- Carries one motor of a quadcopter. One design must serve all four corners.
- Datum: aircraft centre, X to the side, Y to the tail. The motor axis is at (109.7, 91), 142.5 mm out.
- Root: clamped between two flat plates 5 mm apart, out to 33.5 mm along the arm. M3 screws pass at (8, 6.5), (6.5, 32) and (15.25, 15.25). The last also holds the circuit boards and may be slackened but not removed when an arm is changed.
- The other arms start at X = 0 and Y = 0. A post of 3 mm radius stands at (15.25, 47).
- Motor: four M3 screws on a 19 mm circle, at 45 degrees to the arm. On its axis a 7 mm washer and a screw head spin, down to 1.65 mm below the mounting face. The bell's radius is 16.7 mm.
- Three leads of 2.3 mm lie side by side on top.
- Load: 25 N upwards at the motor. The motor may lean no more than 2 degrees.
- 6,000 a year, for outdoor use.

Lean decides this part. With 109 mm free, an 11 x 5 mm aluminium shank leans 25 x 109² / (2 x 71,000 x 115) = 0.018 rad, about 1 degree, and a little more with the slots. I rout it from 5 mm 7075-T6 plate and anodise it. Every cut goes straight through, so two arms can simply be turned over.

Three 18 x 5 mm slots lighten the shank under the leads. Beside the innermost slot 6 mm of width is left, and the stress is 25 x 70 / 25 = 70 MPa. A window lightens the clamped root.

At the stack screw the root has an open slot, 3.4 mm wide and running sideways. With the other two screws out, the arm slides off past the slackened one.

An 8 mm hole clears the spinning washer and screw head. Beyond the motor the pad ends in a rounded point 17.5 mm from the axis, 0.8 mm outside the bell, so a knock in line with the arm meets the arm before the bell. It does not guard the bell from straight ahead: there the bell stands 3.3 mm further out than the pad and is hit first.

CAD program (FreeCAD, mm):

```python
"""Arm. Along +x from the middle of the aircraft. Two of the four are turned over."""

import math
import FreeCAD as App
import Part
from FreeCAD import Vector

DIAGONAL = 285
MOTOR_Y = 91
REACH = DIAGONAL / 2
ARM_ANGLE = math.degrees(math.asin(MOTOR_Y / REACH))
ARM_T = 5
M3_CLEAR = 3.2
STACK = 30.5 / 2  # the standard 30.5 mm M3 stack pattern
OUTER_SCREW = (6.5, 32)
INNER_SCREW = (8, 6.5)
SHANK = 11 / 2
NOTCH_X = 24  # where the front and rear arm of one side meet
ROOT_Y, ROOT_GAP = 36.5, 0.1
ROOT_SLOT = 3.4  # an arm slides out sideways past its slackened stack screw
SIDE_FLARE, END_FLARE = (29, 32), (54, 66)  # corner along the arm, radius
MOTOR_PCD, MOTOR_RELIEF = 19, 8  # the standard 19 mm M3 motor face
MOTOR_PAD = [(-16, SHANK, 14), (-8, 10.5, 4), (0, 9.8, 12), (8, 11, 3)]
GUARD_TIP = 18
ARM_SLOT, ARM_SLOT_PITCH, ARM_SLOTS, ARM_SLOTS_AT = (18, 5), 21, 3, 100
ROOT_WINDOW = [(15.5, 12.5, 2), (21, 17, 2), (31, 15, 2), (31, 3, 2), (26, 4, 2)]


def outline(corners):
    """A face from corners (x, y, radius)."""
    points = [Vector(x, y, 0) for x, y, r in corners]
    arcs = []
    for i, (x, y, r) in enumerate(corners):
        p = points[i]
        u = (points[i - 1] - p).normalize()
        v = (points[(i + 1) % len(points)] - p).normalize()
        half = u.getAngle(v) / 2
        inward = (u + v).normalize()
        setback = r / math.tan(half)
        middle = p + inward * (r / math.sin(half) - r)
        arcs.append((p + u * setback, middle, p + v * setback))
    edges = []
    for i, (start, middle, end) in enumerate(arcs):
        edges.append(Part.LineSegment(arcs[i - 1][2], start).toShape())
        edges.append(Part.Arc(start, middle, end).toShape())
    return Part.Face(Part.Wire(edges))


def to_arm(x, y):
    a = math.radians(ARM_ANGLE)
    return x * math.cos(a) + y * math.sin(a), y * math.cos(a) - x * math.sin(a)


def channel(a, b, width):
    """A routed slot from a to b, the centres of its round ends."""
    a, b = Vector(*a), Vector(*b)
    along = (b - a).normalize() * (width / 2)
    side = Vector(-along.y, along.x, 0)
    return Part.Face(Part.Wire([
        Part.LineSegment(a - side, b - side).toShape(),
        Part.Arc(b - side, b + along, b + side).toShape(),
        Part.LineSegment(b + side, a + side).toShape(),
        Part.Arc(a + side, a - along, a - side).toShape(),
    ]))


root = [(*to_arm(17.5, ROOT_Y), 1), (*to_arm(ROOT_GAP, ROOT_Y), 1), (*to_arm(ROOT_GAP, 5), 1),
        (*to_arm(5, ROOT_GAP), 1), (*to_arm(NOTCH_X, ROOT_GAP), 0.5)]  # the four roots nearly meet
pad = [(REACH + along, across, r) for along, across, r in MOTOR_PAD]
edge = root + [(SIDE_FLARE[0], -SHANK, SIDE_FLARE[1])] + [(x, -y, r) for x, y, r in pad]
edge += [(REACH + GUARD_TIP, 0, 1.5)] + pad[::-1] + [(END_FLARE[0], SHANK, END_FLARE[1])]

openings = [channel(to_arm(STACK, STACK), to_arm(-ROOT_SLOT, STACK), ROOT_SLOT), outline(ROOT_WINDOW)]
slot_reach = (ARM_SLOT[0] - ARM_SLOT[1]) / 2
for i in range(ARM_SLOTS):
    x = ARM_SLOTS_AT + (i - (ARM_SLOTS - 1) / 2) * ARM_SLOT_PITCH
    openings.append(channel((x - slot_reach, 0), (x + slot_reach, 0), ARM_SLOT[1]))
cutters = [face.extrude(Vector(0, 0, ARM_T)) for face in openings]

for screw in (OUTER_SCREW, INNER_SCREW):
    cutters.append(Part.makeCylinder(M3_CLEAR / 2, ARM_T, Vector(*to_arm(*screw))))
cutters.append(Part.makeCylinder(MOTOR_RELIEF / 2, ARM_T, Vector(REACH, 0, 0)))
for angle in (45, 135, 225, 315):
    a = math.radians(angle)
    centre = Vector(REACH + MOTOR_PCD / 2 * math.cos(a), MOTOR_PCD / 2 * math.sin(a), 0)
    cutters.append(Part.makeCylinder(M3_CLEAR / 2, ARM_T, centre))

arm = outline(edge).extrude(Vector(0, 0, ARM_T))
for cutter in cutters:
    arm = arm.cut(cutter)

result = arm
Part.show(result)
```
